Each sliding glass door of our balance has a handle outside. We need its counterpart on the inside, which holds the handle on and also stops the door when it is fully open.

The glass is 3 mm thick with a 6.5 mm hole; take the hole's axis and the inner glass face as datum. The handle lies on the outer face and has an M5 x 0.8 internal thread, 10.5 mm deep from that face. At the end of travel a fixed edge, standing up to 0.5 mm clear of the inner face, must be met exactly 5 mm from the axis, with up to 3 N. Service staff take the part off by hand to slide a door out at the back.

Three doors per balance make 7,500 a year. The air is dry, 10 to 35 °C.

The fixed edge meets the part 5 mm from the axis, so the head is round and 10 mm across: it stops the door at the same place however far it is screwed in. It stands 6 mm high, enough for fingertips.

I mould head, spigot and M5 screw as one piece in ABS, which is kind to glass. The 6 mm spigot fills the hole with 0.25 mm to spare all round and passes the stop's push to the glass: 3 N on about 24 mm² is 0.1 MPa. It ends 0.3 mm short of the outer face, so the head's rim clamps the glass before the shoulder can touch the handle. The thread reaches 9 mm into the handle's 10.5 mm.

A ring groove under the head and a tapered core hole from the tip keep the walls thin, against sink marks.

The model, in FreeCAD:

```python
"""Button."""

from math import radians, tan

import FreeCAD as App
import Part
from FreeCAD import Vector

UP = Vector(0, 0, 1)
DOWN = Vector(0, 0, -1)
GLASS, PLAY = 3, 0.3
BUTTON_D, BUTTON_H = 10, 6
SPIGOT_D = 6
BUTTON_THREAD = (5, 0.8, 9)


def turned(profile):
    """A round piece about z from its (radius, z) profile."""
    points = [Vector(x, 0, z) for x, z in profile]
    face = Part.Face(Part.makePolygon(points + points[:1]))
    return face.revolve(Vector(0, 0, 0), UP, 360)


def peg(x, y, z, d, length, draft):
    """A drafted boss or core pin, d across at its tip z; it runs up by length, or down if that is negative."""
    root = d / 2 + abs(length) * tan(radians(draft))
    return Part.makeCone(d / 2, root, abs(length), Vector(x, y, z), UP if length > 0 else DOWN)


r, spigot, screw, tip = BUTTON_D / 2, SPIGOT_D / 2, BUTTON_THREAD[0] / 2, -GLASS - BUTTON_THREAD[2]
button = turned([
    (0, BUTTON_H), (r - 0.1, BUTTON_H), (r, 0), (r - 1, 0), (r - 1.05, 3), (spigot + 0.05, 3),
    (spigot, PLAY - GLASS), (screw, PLAY - GLASS), (screw, tip + 0.5), (screw - 0.5, tip), (0, tip),
])
top_rim = [e for e in button.Edges
           if isinstance(e.Curve, Part.Circle) and abs(e.CenterOfMass.z - BUTTON_H) < 1e-4]
button = button.makeFillet(0.8, top_rim)
button = button.cut(peg(0, 0, BUTTON_H - 2, 2.2, tip - BUTTON_H, 0.5))

result = button
Part.show(result)
```
